- The part closes a small servo from below, holds its circuit board up and lets the lead out.
- Datum: centre of its underside, z up, x lengthwise.
- Case above: rim 40.5 x 20.2 at z 6.7, with 0.8 mm deep rebates inside both long sides and the +x end.
- Board: underside at z 2.4. It must be pressed up at x -8.4, near both long edges, against stops at y ±7 to ±7.7, and round x 9.75, where a motor rests on it. Keep clear of the board's 5.2 mm hole on the motor's axis and of solder tags at y ±6.
- Four 2 mm screws at x ±17.8, y ±7.7; heads 3.4 x 1.5, their undersides at z 1.2.
- Rubber grommet at the -x end, directly under the rim: neck 7.3 x 3.7, to be squeezed by 0.15 a side.
- Indoor use, up to 40 °C.
- 200,000 a year.

This is a shallow tray that also has to act as a clamp, so it is moulded in PA6-GF30 with a 1.2 mm floor that can spring a little.

- Four round-crested ribs, 1 mm thick, press on the board. Their crests stand 0.15 mm higher than its underside, and crests and floor give by that much when the screws close the case. Two lie under the board's edges at x -8.4. The other two, 6 mm long, stand 4.5 mm either side of the motor's axis, so they miss the board's hole and the tags. The board's thickness sets that height: a 0.8 mm board may come 0.08 mm thinner or thicker, the usual 10%, and with crests only 0.04 mm higher the thinnest would lie 0.04 mm clear of them. At 0.15 mm the thinnest board is still pressed by 0.07 mm and the thickest by 0.23 mm, which crests and floor can give.
- The screw heads sit in open corner recesses 1.2 mm deep and stand 0.3 mm proud, as feet.
- The grommet's notch, 7 x 3.4 mm, is open at the rim, so the grommet drops in and the mould needs no slide. That end has no locating tongue, since the notch takes its place.
- The lowest 2.7 mm is bevelled, and the inside follows it to keep the wall even.

The part in build123d (millimetres):

```python
"""Bottom cover."""

import math
from build123d import *

CASE_L, CASE_W, CASE_R = 40.5, 20.2, 1.3  # at the lower seam, where it is widest
DRAFT = 0.5  # degrees; the cover narrows by it toward its underside
WALL = 1.3
SKIN = 1.2  # floor, deck and roof
COVER_H = 6.7
MIDDLE_H = 19.9
TONGUE_T = 0.4
TONGUE_H = 0.6
TONGUE_SIDE, TONGUE_END = 30, 10  # lengths
INSIDE_R = 0.4
CRUSH = 0.15  # what crests and floor give under a nominal board; a thin one, 0.08 less, is still pressed
SCREW_X, SCREW_Y = 17.8, 7.7
HEAD_H = 1.5
SCREW_HOLE = 2.2
CORNER_R = 2  # screw bosses
SCREWS = [(sx * SCREW_X, sy * SCREW_Y) for sx in (-1, 1) for sy in (-1, 1)]
BEVEL_H, BEVEL_IN = 2.7, 1.2
HEAD_SEAT, HEAD_ROOM = 1.2, 2.1
NOTCH_W, NOTCH_H = 7, 3.4  # for the grommet
LEDGE_T, LEDGE_IN = 1, 6.2  # round-crested ribs under the board's edges
MOTOR_LEDGE_X, MOTOR_LEDGE_L = 4.5, 6  # two such ribs behind the motor, on each side of its axis
MESH_1 = (0.3, 10, 49, 0.4, 0.06)  # motor to gear 1
MESH_4 = (0.6, 11, 26, 0.2, 0.09)  # gear 3 to the output
OUTPUT_X = -10.2
MIDDLE_X = OUTPUT_X + MESH_4[0] * (MESH_4[1] + MESH_4[2]) / 2
MOTOR_X = MIDDLE_X + MESH_1[0] * (MESH_1[1] + MESH_1[2]) / 2  # the motor's axis
DECK_Z = -4.2
MOTOR_Z = DECK_Z - SKIN  # its front face
MOTOR_L = 18
BOARD_T = 0.8
FINGER_X = -8.4
BASE = HEAD_H - HEAD_SEAT
LOWER_SEAM = BASE + COVER_H
SEAM = LOWER_SEAM + MIDDLE_H
BOARD_Z = SEAM + MOTOR_Z - MOTOR_L - BOARD_T


def level(z):
    return Plane.XY.offset(z)


def drafted(sketch, amount, angle=DRAFT):
    """Extrusions of the sketch's faces that narrow away from its plane, or widen if the angle is negative."""
    prisms = []
    for face in sketch.faces():
        with BuildPart() as prism:
            extrude(face, amount)
            sides = prism.faces().filter_by(lambda f: abs(f.normal_at().dot(face.normal_at())) < 0.5)
            draft(sides, Plane(face), angle * math.copysign(1, amount))
        prisms.append(prism.part)
    return prisms


def outline(z, inset):
    """The case's outside, so far inside its widest line."""
    with BuildSketch(level(z)) as sketch:
        RectangleRounded(CASE_L - 2 * inset, CASE_W - 2 * inset, max(CASE_R - inset, 0.5))
    return sketch.sketch


def room(z, inset, boss=CORNER_R):
    """The inside of a shell, with a screw boss in each corner."""
    with BuildSketch(level(z)) as sketch:
        Rectangle(CASE_L - 2 * (inset + WALL), CASE_W - 2 * (inset + WALL))
        with GridLocations(2 * (SCREW_X + boss), 2 * (SCREW_Y + boss), 2, 2):
            RectangleRounded(4 * boss, 4 * boss, boss, mode=Mode.SUBTRACT)
        corners = [v for v in sketch.vertices() if abs(v.X) > CASE_L / 2 - inset - WALL - 0.01 or abs(v.Y) > CASE_W / 2 - inset - WALL - 0.01]
        fillet(corners, 2 * INSIDE_R)
    return sketch.sketch


def tongues(z, inset, play=0, ends=(-1, 1)):
    """The strips along the inner edge of a rim that locate the next shell; with play, their rebates."""
    x, y = (size / 2 - inset - WALL + TONGUE_T / 2 for size in (CASE_L, CASE_W))
    with BuildSketch(level(z)) as sketch:
        with Locations((0, y), (0, -y)):
            Rectangle(TONGUE_SIDE + 2 * play, TONGUE_T + 2 * play)
        with Locations(*[(end * x, 0) for end in ends]):
            Rectangle(TONGUE_T + 2 * play, TONGUE_END + 2 * play)
    return sketch.sketch


def screw_holes(d, z):
    with BuildSketch(level(z)) as sketch:
        with Locations(*SCREWS):
            Circle(d / 2)
    return sketch.sketch


def ledge(x, y0, y1):
    """A rib on the cover's floor, whose round crest presses on the board."""
    crest = BOARD_Z - BASE + CRUSH
    with BuildPart() as rib:
        with BuildSketch(Plane.XZ.offset(-y0)) as section:
            with Locations((x, SKIN / 2)):
                Rectangle(LEDGE_T, crest - SKIN / 2, align=(Align.CENTER, Align.MIN))
            fillet(section.vertices().group_by(Axis.Y)[-1], 0.45 * LEDGE_T)
        extrude(amount=y0 - y1)
    return rib.part


slant = (COVER_H - BEVEL_H) * math.tan(math.radians(DRAFT))
bevel = math.degrees(math.atan(BEVEL_IN / BEVEL_H))
with BuildPart() as cover:
    add(drafted(outline(COVER_H, 0), BEVEL_H - COVER_H))
    add(drafted(outline(BEVEL_H, slant), -BEVEL_H, bevel))

    # Inside, which follows the bevel
    add(drafted(room(COVER_H, 0), BEVEL_H - COVER_H), mode=Mode.SUBTRACT)
    add(drafted(room(BEVEL_H, slant, HEAD_ROOM + SKIN / 2), SKIN - BEVEL_H, bevel), mode=Mode.SUBTRACT)
    add(drafted(tongues(COVER_H, 0, ends=(1,)), TONGUE_H, 2 * DRAFT))

    # Ribs that press the board against its stops (at FINGER_X) and the motor; behind the motor the floor springs
    for side in (-1, 1):
        add(ledge(FINGER_X, side * LEDGE_IN, side * (CASE_W / 2 - WALL + 0.2)))
        add(ledge(MOTOR_X + side * MOTOR_LEDGE_X, -MOTOR_LEDGE_L / 2, MOTOR_LEDGE_L / 2))

    # Corner recesses and holes for the screws
    with BuildSketch(mode=Mode.PRIVATE) as recesses:
        with GridLocations(2 * (SCREW_X + HEAD_ROOM), 2 * (SCREW_Y + HEAD_ROOM), 2, 2):
            RectangleRounded(4 * HEAD_ROOM, 4 * HEAD_ROOM, HEAD_ROOM)
    add(drafted(recesses.sketch, HEAD_SEAT, 4 * DRAFT), mode=Mode.SUBTRACT)
    add(drafted(screw_holes(SCREW_HOLE + 0.1, COVER_H), HEAD_SEAT - COVER_H), mode=Mode.SUBTRACT)

    # Notch for the grommet
    with BuildSketch(level(COVER_H), mode=Mode.PRIVATE) as notch:
        with Locations((-CASE_L / 2, 0)):
            Rectangle(3 * WALL, NOTCH_W)
    add(drafted(notch.sketch, -NOTCH_H, 2 * DRAFT), mode=Mode.SUBTRACT)

result = cover.part
```
